- At the rear of each stator tooth, this insulates the iron, holds the coil's two ends and supports a ring-shaped circuit board.
- Datum: the tooth's rear face, motor axis as origin, x along the tooth; heights run away from the iron.
- Tooth 3.8 mm wide from x = 14.8 to 23. Inside that, its tip, 5.8 mm wide, reaches in to radius 13.75; outside it, a 30° piece of yoke reaches out to radius 26.05, with a notch down the middle of its back, 2.06 mm wide, whose round floor lies at radius 24.4. Its face has two pits, 1.8 mm square and 0.2 deep, at x = 15.4 and 22.7.
- Coil: 0.6 mm wire, up to six layers.
- Two bronze pins, 0.6 x 9.2 mm with a 0.45 mm neck, at radius 24.05, 6.2° each side of x. They pass the board, which lies from 10.3 to 11.9.
- The stator slides, this end first, past a 2 mm pin that reaches in to radius 24.7, until its iron stops on a shoulder; the caps go on through the shoulder's 50.4 mm bore.
- Rotor inside: 26.7 mm across.
- 340 V peak, 130 °C, soldering. 60,000 a year; any plastic mould must open straight.

Soldering heat and a 130 °C winding call for PPS-GF40. It is moulded round the two pins, whose necks lock them in; 3.5 mm of each is buried.

The wire runs over a 3 mm bridge with rounded edges. The wall behind it is 6.9 mm high, so six layers, 3.6 mm, stay below its top. From the wall a post 2.8 mm wide rises to 10.3 mm and carries the board. It leaves 0.9 mm to each pin, enough to wrap the coil's end round the pin. The pins stand 0.7 mm proud of the board for soldering.

The outside is held to 50 mm to pass the 50.4 mm bore. A groove down the back passes the clocking pin. At the iron it is 3.4 mm wide, with a flat floor at radius 24.3, so the 2 mm pin has 0.7 mm to spare on each side and 0.4 mm at its tip. A groove 2.26 mm wide with a fully round floor, of 1.13 mm radius, would be only 1.73 mm wide at the pin's tip, and the pin would catch in it, or at best rub where its tip is chamfered. A rounding of 1.75 mm would clear the pin, with 2.23 mm at its tip, but would sharpen the post's back edges to about 40°, and glass-filled PPS chips there. The flat floor is wider than the post, and leaves it 1 mm thick with square edges.

The iron's notch catches the pin too: its floor is rounded to 1.03 mm, which leaves 1.45 mm at the pin's tip. The lamination's designer is asked to make that floor square, still at radius 24.4, with corners rounded to 0.3 mm at most. Until that is done, the stator does not pass the pin. All twelve caps have the groove, so any tooth can take that place.

Two pegs, 1.72 mm square and 0.18 mm high, sit in the iron's pits.

The part in build123d (millimetres):

```python
"""Terminal cap. At the rear; it sits in the last lamination's pits, and is moulded round the two pins that the coil ends on."""

import math
from build123d import *

CAST_FILLET = 1
TOOTH_WIDTH = 3.8
TIP_BACK = 14.8
SLOT_FLOOR = 23
DIMPLE_WIDTH = 1.8
DIMPLE_HEIGHT = 0.2
TOOTH_DIMPLES = [(15.4, 0), (22.7, 0)]
KEY_PIN_LENGTH = 4
KEY_GROOVE_WIDTH = 3.4
KEY_GROOVE_FLOOR = 24.3
TERMINAL_CAP_D = 50
CAP_BORE = 27.6
CAP_WALL_WIDTH = 10
CAP_LIP_WIDTH = 6.2
CAP_LIP_HEIGHT = 5.5
CAP_BRIDGE, CAP_BRIDGE_EDGE, CAP_FILLET, CAP_DRAFT, CAP_POST_WIDTH, CAP_POST_HEIGHT, CAP_PLAY = 3, 0.9, 0.4, 0.6, 2.8, 10.3, 0.08
TERMINAL_R, TERMINAL_ANGLE, TERMINAL_D, TERMINAL_LENGTH, TERMINAL_DEPTH, TERMINAL_NECK = 24.05, 6.2, 0.6, 9.2, 3.5, 0.45
COIL_HEAD = 3.9
END_TURN = CAP_BRIDGE + COIL_HEAD
STANDING = (Align.CENTER, Align.CENTER, Align.MIN)
HANGING = (Align.CENTER, Align.CENTER, Align.MAX)


def tan(degrees):
    return math.tan(math.radians(degrees))


def polar(radius, degrees):
    return radius * math.cos(math.radians(degrees)), radius * math.sin(math.radians(degrees))


TERMINALS = [polar(TERMINAL_R, side * TERMINAL_ANGLE) for side in (1, -1)]


def half_section(points, rounded=(), radius=CAST_FILLET):
    """A section of (radius, z) points, to revolve about Z; the points listed by index are rounded."""
    with BuildSketch(Plane.XZ) as section:
        Polygon(*points, align=None)
        for index in rounded:
            fillet(section.vertices().sort_by_distance(points[index])[0], radius)
    return section.sketch


def key_groove():
    """Its floor is flat, to clear the clocking pin's tip, and wider than the post, to leave no sharp edges on it."""
    with BuildSketch() as groove:
        with Locations((KEY_GROOVE_FLOOR + KEY_PIN_LENGTH, 0)):
            RectangleRounded(2 * KEY_PIN_LENGTH, KEY_GROOVE_WIDTH, CAP_FILLET / 2)
    return groove.sketch


def cap_body(d, post=False):
    with BuildPart() as cap:
        # The wall over the yoke and the lip over the tip keep the coil's head in
        for x, side, width, height in ((SLOT_FLOOR, Align.MIN, CAP_WALL_WIDTH, END_TURN), (TIP_BACK, Align.MAX, CAP_LIP_WIDTH, CAP_LIP_HEIGHT)):
            with BuildSketch(), Locations((x, 0)):
                RectangleRounded(TOOTH_WIDTH, width, CAP_FILLET, align=(side, Align.CENTER))
            extrude(amount=height, taper=CAP_DRAFT)
        if post:  # the connection ring lies on it
            with BuildSketch(Plane.XY.offset(END_TURN)), Locations((SLOT_FLOOR + CAP_FILLET / 2, 0)):
                RectangleRounded(TOOTH_WIDTH, CAP_POST_WIDTH, CAP_FILLET, align=(Align.MIN, Align.CENTER))
            extrude(amount=CAP_POST_HEIGHT - END_TURN, taper=CAP_DRAFT)
        lean = CAP_POST_HEIGHT * tan(CAP_DRAFT)
        revolve(half_section([(CAP_BORE / 2, 0), (d / 2, 0), (d / 2 - lean, CAP_POST_HEIGHT), (CAP_BORE / 2 + lean, CAP_POST_HEIGHT)]), Axis.Z, mode=Mode.INTERSECT)
        # The bridge that the wire is wound over
        with BuildSketch(Plane.YZ.offset(TIP_BACK - 0.5)) as bridge:
            half, lean = TOOTH_WIDTH / 2, CAP_BRIDGE * tan(CAP_DRAFT)
            Polygon((-half, 0), (half, 0), (half - lean, CAP_BRIDGE), (lean - half, CAP_BRIDGE), align=None)
            fillet(bridge.vertices().group_by(Axis.Y)[-1], CAP_BRIDGE_EDGE)
        extrude(amount=SLOT_FLOOR - TIP_BACK + 1)
        fillet([edge for edge in cap.edges(Select.NEW) if edge.center().Z > 0.01], CAP_FILLET)
    return cap.part


def pin(d, length, tip):
    with BuildPart() as part:
        Cylinder(d / 2, length, align=STANDING)
        chamfer(part.edges().filter_by(GeomType.CIRCLE), tip)
    return part.part


def make_terminal_pin():
    """A neck anchors it in the moulding."""
    with BuildPart() as part:
        add(pin(TERMINAL_D, TERMINAL_LENGTH, 0.2))
        with Locations((0, 0, TERMINAL_DEPTH / 3)):
            add(tube(TERMINAL_NECK, 2 * TERMINAL_D, TERMINAL_DEPTH / 4), mode=Mode.SUBTRACT)
    return part.part


def terminal_pins():
    """As they stand in the terminal cap."""
    return [Pos(*xy, END_TURN - TERMINAL_DEPTH) * make_terminal_pin() for xy in TERMINALS]


def tube(bore, outside, length):
    with BuildPart() as part:
        with BuildSketch():
            Circle(outside / 2)
            Circle(bore / 2, mode=Mode.SUBTRACT)
        extrude(amount=length)
    return part.part


with BuildPart() as cap:
    add(cap_body(TERMINAL_CAP_D, post=True))
    extrude(key_groove(), amount=CAP_POST_HEIGHT, taper=-CAP_DRAFT, mode=Mode.SUBTRACT)  # it passes the clocking pin
    with Locations(*TOOTH_DIMPLES):
        Box(DIMPLE_WIDTH - CAP_PLAY, DIMPLE_WIDTH - CAP_PLAY, DIMPLE_HEIGHT - 0.02, align=HANGING)
    add(terminal_pins(), mode=Mode.SUBTRACT)

result = cap.part
```
